Please draw the service lid for a robot's wrist. It closes a Ø62 opening through which a fitter reaches an encoder and its leads, perhaps once a year.

All sizes are from the opening's centre. The face round it is milled flat to Ø90, but on three sides the casting itself ends at a radius of about 42 mm, and on the fourth a collar stands up just outside the milled circle. Four M3 threads lie on a 73 mm circle at 45° to the axes, 8 mm deep. Liquid sealant goes between lid and face. There is no load except a knock from a workpiece; spatter, dust and splashes reach it. Each robot has one, and we make 400 robots a year.

Nothing loads this lid, so a flat disc of 1.52 mm DC01 sheet is enough. Steel takes a knock or a drop of spatter better than plastic, and at this size it weighs only about 60 g.

The diameter is 82 mm. That stays just inside the casting's edge, where a lip would catch, and clear of the collar. It leaves a land 10 mm wide round the opening for the sealant.

Four plain 3.4 mm holes take M3 button-head screws. The sheet is too thin to sink a head, and a low round one catches little. Nearly 3 mm of metal remains between each hole and the edge.

The disc is laser-cut, tumbled and powder-coated. It has no bend and no pilot, as the screws place it well enough.

The part in build123d (millimetres):

```python
"""Wrist lid."""

import math
from dataclasses import dataclass, replace
from build123d import *

def facing_y(y, x=0, z=0, way=1):
    return Plane((x, y, z), x_dir=(1, 0, 0), z_dir=(0, way, 0))


def polar(radius, angle):
    return radius * math.cos(math.radians(angle)), radius * math.sin(math.radians(angle))


def ring(circle, count, start=0):
    return tuple(polar(circle / 2, start + 360 * k / count) for k in range(count))


def stepped(z, *steps):
    """The (diameter, z) line of a stepped round that starts at z; each step is (diameter, z of its end)."""
    line = []
    for d, end in steps:
        line += [(d, z), (d, end)]
        z = end
    return line


PITCH = {3: 0.5, 4: 0.7, 5: 0.8, 6: 1, 8: 1.25, 10: 1.5, 12: 1.75, 14: 2}
CLEARANCE = {3: 3.4, 4: 4.5, 5: 5.5, 6: 6.6, 8: 9, 10: 11, 12: 13.5}
COUNTERBORE = {3: 6.5, 4: 8, 5: 10, 6: 11, 8: 15, 10: 18, 12: 20}


@dataclass(frozen=True)
class Bolts:
    """Screws of one size across one joint face, whose normal points to their heads."""
    face: Plane
    spots: tuple
    size: int
    grip: float
    length: float
    sunk: float = 0  # depth of the counterbore
    gap: float = 0  # what lies between the face and the thread
    through: float = 0  # the wall that the thread runs right through
    standard: str = "ISO4762"

    def on(self, plane):
        return replace(self, face=Plane(plane.location * self.face.location))

    def places(self, height=0):
        return [self.face.location * Pos(u, v, height) for u, v in self.spots]

    @property
    def thread(self):
        return self.through + 2 * PITCH[self.size] if self.through else math.ceil(self.length - self.grip - self.gap + 1.5 * PITCH[self.size])

    @property
    def drilled(self):
        return self.thread + 2 * PITCH[self.size]


SHEET = 1.52
BODY_HALF = 42
LID_D = 82
LID_BOLTS = Bolts(facing_y(BODY_HALF), ring(73, 4, 45), 3, SHEET, 8, standard="ISO7380")


def outline(corners, at=Plane.XY):
    """A face through corners (u, v) or (u, v, r): r > 0 rounds the corner, r < 0 chamfers it."""
    points = [Vector(c[0], c[1]) for c in corners]
    cuts = []
    for k, (p, corner) in enumerate(zip(points, corners)):
        r = corner[2] if len(corner) > 2 else 0
        a, b = (points[k - 1] - p).normalized(), (points[(k + 1) % len(points)] - p).normalized()
        half = math.radians(a.get_angle(b)) / 2
        leg = r / math.tan(half) if r > 0 else -r
        cuts.append((p + a * leg, p + (a + b).normalized() * (r / math.sin(half) - r) if r > 0 else None, p + b * leg))
    edges = []
    for (start, middle, end), after in zip(cuts, cuts[1:] + cuts[:1]):
        if middle is not None:
            edges.append(Edge.make_three_point_arc(start, middle, end))
        elif (end - start).length > 1e-6:
            edges.append(Edge.make_line(start, end))
        if (after[0] - end).length > 1e-6:
            edges.append(Edge.make_line(end, after[0]))
    face = Face(Wire(edges))
    return at.location * (face if face.normal_at().Z > 0 else -face)


def spun(line, at=Plane.XY, mode=Mode.ADD):
    """A body of revolution about the plane's normal; the line's points are (diameter, z) or (diameter, z, corner)."""
    section = outline([(p[0] / 2, *p[1:]) for p in line], Plane(at.origin, x_dir=at.x_dir, z_dir=-at.y_dir))
    return revolve(section, Axis(at.origin, at.z_dir), mode=mode)


def drum(d, z0, z1, at=Plane.XY, draft=0, edge=0, mode=Mode.ADD):
    """A cylinder of diameter d at z0; with draft it narrows toward z1, where edge rounds or chamfers it."""
    return spun([(0, z0), (d, z0), (d - 2 * abs(z1 - z0) * math.tan(math.radians(draft)), z1, edge), (0, z1)], at, mode)


def cut_at(places, line):
    """Cuts a round hole of this (diameter, z) line at each place."""
    section = outline([(0, line[0][1]), *((d / 2, z) for d, z in line), *([(0, line[-1][1])] if line[-1][0] else [])], Plane.XZ)
    tool = Solid.revolve(section, 360, Axis.Z)
    add([place * tool for place in places], mode=Mode.SUBTRACT)


def clear(bolts):
    """Clearance holes, with their counterbores or countersinks."""
    d, top = CLEARANCE[bolts.size], bolts.grip
    if bolts.standard == "ISO10642":
        cut_at(bolts.places(), [(d, -0.5), (d, top - (2.3 * bolts.size - d) / 2), (2.3 * bolts.size, top)])
    elif bolts.sunk:
        cut_at(bolts.places(), stepped(-0.5, (d, top), (COUNTERBORE[bolts.size], top + bolts.sunk + 0.5)))
    else:
        cut_at(bolts.places(), stepped(-0.5, (d, top + 0.5)))


d = LID_D
bolts = LID_BOLTS

with BuildPart() as part:
    drum(d, 0, bolts.grip)
    clear(replace(bolts, face=Plane.XY))

result = part.part
```
